- Job: the frame of a small two-wheel classroom robot car; it joins drives, caster, battery and electronics.
- Datum: floor under the middle of the axle; x across, y forward, z up.
- Gearboxes: flat outer faces at x = ±51.3. On each, a 7.6 mm boss at y 0, z 33; a 4 mm peg at y -11.25, z 33; M3 bolts at y -20, z 33 ± 8.75.
- Caster spacers: tops at z 60, M3, at x ±15, y -70.7 ± 11.5. They screw onto M3 clinch studs, pressed into 3 mm holes in the frame and flush on top, where the breadboards lie.
- Tyres: 66 mm across, inner faces at x = ±56.
- On top: a 43 mm square board near y 0, and two 35 x 46 mm breadboards side by side at y -70.7.
- Below: a battery 38 x 69 x 19 mm, tied up between the gearboxes, and a hanging charging lead whose pull the frame must take.
- Loads: 0.72 kg in all, up to 3.5 N per wheel. In a slammed reversal the nose must be caught by about 12 degrees, yet clear a 7 degree ramp.
- Users tie on additions. Dry indoor use, drops likely.
- 3,000 a year, without costly tooling.

Gearbox faces, caster and electronics can all hang on one sheet, so I fold it from a single laser-cut blank of DC01 steel, 1.21 mm thick, and powder-coat it. No tool is needed at this volume, and steel dents where acrylic would crack.

The deck is 105 x 130 mm, which leaves 3.5 mm to each tyre. Two 55 mm long flanges fold down against the gearboxes, with slots 1.3 mm wide at the ends of each bend so that the sheet doesn't tear. A wheel's 3.5 N, 17 mm outside the flange, bends it with 60 N mm: about 6 MPa across the holes.

Each flange runs down and forward into a rounded skid, 6 mm above the floor and up to 39 mm ahead of the axle. It touches at about 11 degrees.

Staggered 4 mm holes take the battery's ties and the users' additions. Two 3.4 mm holes in each flange can anchor a lead.

The part in CadQuery (millimetres):

```python
"""Chassis. Deck with its underside at z = 0, and a flange folded down on each side."""

from math import cos, radians, sin
import cadquery as cq

SHEET = 1.21
BEND_R = 1.21
DECK_W, DECK_L, DECK_R = 105, 130, 8
DECK_END = 35.5
UNDERSIDE = 60
FLANGE_L, FLANGE_DROP, FLANGE_R = 55, 40, 5  # drop and corners
SKID_DROP, SKID_ROOT_Y, SKID_SOLE_YS, SKID_RISE = 54, 5, (23, 47), 18
RELIEF_W, RELIEF_L = 1.3, 3.7  # bend reliefs at the flanges' ends
SPARE_D, SPARE_PITCH, SPARE_ROW, SPARE_FIRST = 4, 14, 7, 23.7
SPARE_COUNTS = (2, 3, 4, 5, 6, 5, 4, 3, 4, 5, 6, 1, 2, 3, 2)  # the last four rows keep clear of the caster's clinch studs
SPARE_HOLES = [((k - (n - 1) / 2) * SPARE_PITCH, SPARE_FIRST - row * SPARE_ROW) for row, n in enumerate(SPARE_COUNTS) for k in range(n)]
SHAFT_HOLE_D, M3_CLEAR = 8, 3.4
ANCHOR_Y, ANCHOR_Z, ANCHOR_SPAN, ANCHOR_SLANT = 20, 37, 6.5, 45  # two holes for the tie that takes the pull on the charging lead
BOLT_X = 20
BOLT_SPAN = 17.5
BOLTS = [(BOLT_X, s * BOLT_SPAN / 2) for s in (1, -1)]
BUMP_D = 4
CENTRES = 11.25
TYRE_D = 66
AXLE_Z = TYRE_D / 2
FLANGE_HOLES = [(-x, AXLE_Z - UNDERSIDE + y, d) for x, y, d in [(0, 0, SHAFT_HOLE_D), (CENTRES, 0, BUMP_D + 0.4), *[(*at, M3_CLEAR) for at in BOLTS]]]
FLANGE_HOLES += [(ANCHOR_Y + r * cos(radians(ANCHOR_SLANT)), ANCHOR_Z - UNDERSIDE + r * sin(radians(ANCHOR_SLANT)), M3_CLEAR) for r in (-ANCHOR_SPAN / 2, ANCHOR_SPAN / 2)]
CASTER_Y = -70.7
CASTER_HOLES = [(x * 15, y * 11.5) for x in (-1, 1) for y in (-1, 1)]
STUD_D = 3


def flange_blank(x):
    """Below the bend: the sheet's middle is at x, and the outline runs forward along Y."""
    half, (heel, toe) = FLANGE_L / 2, SKID_SOLE_YS
    return (
        cq.Workplane("YZ", origin=(x, 0, 0))
        .polyline([(-half, -BEND_R), (-half, -FLANGE_DROP), (SKID_ROOT_Y, -FLANGE_DROP), (heel, -SKID_DROP), (toe, -SKID_DROP), (half, SKID_RISE - SKID_DROP), (half, -BEND_R)])
        .close()
        .extrude(SHEET / 2, both=True)
        .edges("|X")
        .edges("not >Z")
        .fillet(FLANGE_R)
    )


edge = DECK_W / 2
deck = (
    cq.Workplane("XY")
    .moveTo(0, DECK_END - DECK_L / 2)
    .rect(DECK_W, DECK_L)
    .extrude(SHEET)
    .edges("|Z")
    .fillet(DECK_R)
)
deck = deck.cut(cq.Workplane("XY").rarray(DECK_W, 1, 2, 1).rect(2 * (BEND_R + SHEET), FLANGE_L).extrude(SHEET))
deck = deck.cut(cq.Workplane("XY").rarray(DECK_W, FLANGE_L + RELIEF_W, 2, 2).slot2D(2 * RELIEF_L, RELIEF_W).extrude(SHEET))
deck = deck.cut(cq.Workplane("XY").pushPoints(SPARE_HOLES).circle(SPARE_D / 2).extrude(SHEET))
deck = deck.cut(cq.Workplane("XY").pushPoints([(x, CASTER_Y + y) for x, y in CASTER_HOLES]).circle(STUD_D / 2).extrude(SHEET))

outer, mid = BEND_R + SHEET, cos(radians(45))
bend = (
    cq.Workplane("XZ", origin=(edge - outer, 0, -BEND_R))
    .moveTo(BEND_R, 0)
    .lineTo(outer, 0)
    .threePointArc((outer * mid, outer * mid), (0, outer))
    .lineTo(0, BEND_R)
    .threePointArc((BEND_R * mid, BEND_R * mid), (BEND_R, 0))
    .close()
    .extrude(FLANGE_L / 2, both=True)
)

flange = flange_blank(edge - SHEET / 2)
for y, z, d in FLANGE_HOLES:
    flange = flange.cut(cq.Workplane("YZ", origin=(edge - SHEET / 2, y, z)).circle(d / 2).extrude(SHEET, both=True))

side = bend.union(flange)
result = deck.union(side).union(side.mirror("YZ"))
```
